- Guards the foot of a crate rack's leg against trolley wheels and fork tips, which strike the lowest 30 mm.
- The leg is 30 mm square tube with 2 mm walls and 2 mm corner radii. It stands on a 38 mm square steel sole, 2 mm thick, and is welded to it.
- The guard surrounds the leg and must leave room on the sole for its own joint.
- A robot drives between the legs, so nothing may stick out past the sole.
- The rack is set down on warehouse floors many times a day with up to 300 kg on four feet.
- Four per rack, 800 a year.

A short sleeve of thin square tube takes the scrapes, so that the leg behind it keeps its shape. Paint put on after welding does not reach the leg behind the sleeve, so the gap must be closed against water at the top. It is sawn from mild steel tube, with no other cut, which suits a part needed 800 times a year.

The tube is 33 mm square with 1.2 mm walls, not a common size, so its supply must be checked. Inside it measures 30.6 mm and slides over the 30 mm leg with 0.3 mm on each side.

It is 34 mm long. Standing on the 2 mm sole it reaches 36 mm above the floor, just over the zone that gets struck.

The sole shows 2.5 mm all round the sleeve. That is enough for a small fillet weld, and it keeps the sleeve within the sole's outline on the side where the robot passes.

The leg is welded to the sole by way of the sleeve. A fillet round the leg's own foot would stand out about 2 mm, and the gap is 0.3 mm, so the sleeve would sit on the bead and not on the sole. The designer of the leg and sole is therefore asked to leave that fillet out: the leg stands directly on the sole, and the sleeve is welded all round, to the sole at its foot and to the leg at its top edge. The sleeve then holds the sole to the leg, the load still goes straight down the leg, and the upper weld closes the gap.

The model, in build123d:

```python
"""Rack shoe. Lies along x, about its middle; on the rack it stands upright on the sole.
Welded all round, to the sole at its foot and to the leg at its top: these welds alone join leg and sole.
"""

from build123d import *

SIDES = (1, -1)
CUT = Mode.SUBTRACT
SHOE_H = 34


def pad(sketch, start, end, plane=Plane.XY, mode=Mode.ADD):
    """Extrudes a sketch between two heights above a plane."""
    extrude(plane.offset(start) * sketch, end - start, dir=plane.z_dir, mode=mode)


def outline(points):
    with BuildSketch() as sketch:
        with BuildLine():
            Polyline(*points, close=True)
        make_face()
    return sketch.sketch


def rounded(w, h, r, x=0, y=0):
    with BuildSketch() as sketch:
        with Locations((x, y)):
            if 2 * r < min(w, h):
                RectangleRounded(w, h, r)
            else:
                SlotOverall(max(w, h), min(w, h), rotation=0 if w > h else 90)
    return sketch.sketch


SIDE_VIEW = Plane.YZ
SHOE, SHOE_T = 33, 1.2
length = SHOE_H
mitred = False
size = SHOE
t = SHOE_T
r = 2

with BuildPart() as piece:
    pad(rounded(size, size, r), -length / 2, length / 2, SIDE_VIEW)
    pad(rounded(size - 2 * t, size - 2 * t, max(r - t, 0.2)), -length / 2, length / 2, SIDE_VIEW, CUT)
    for s in SIDES if mitred else ():
        pad(outline([(s * length / 2, -size / 2), (s * length / 2, size / 2), (s * (length / 2 - size), size / 2)]), -size, size, mode=CUT)

result = piece.part
```
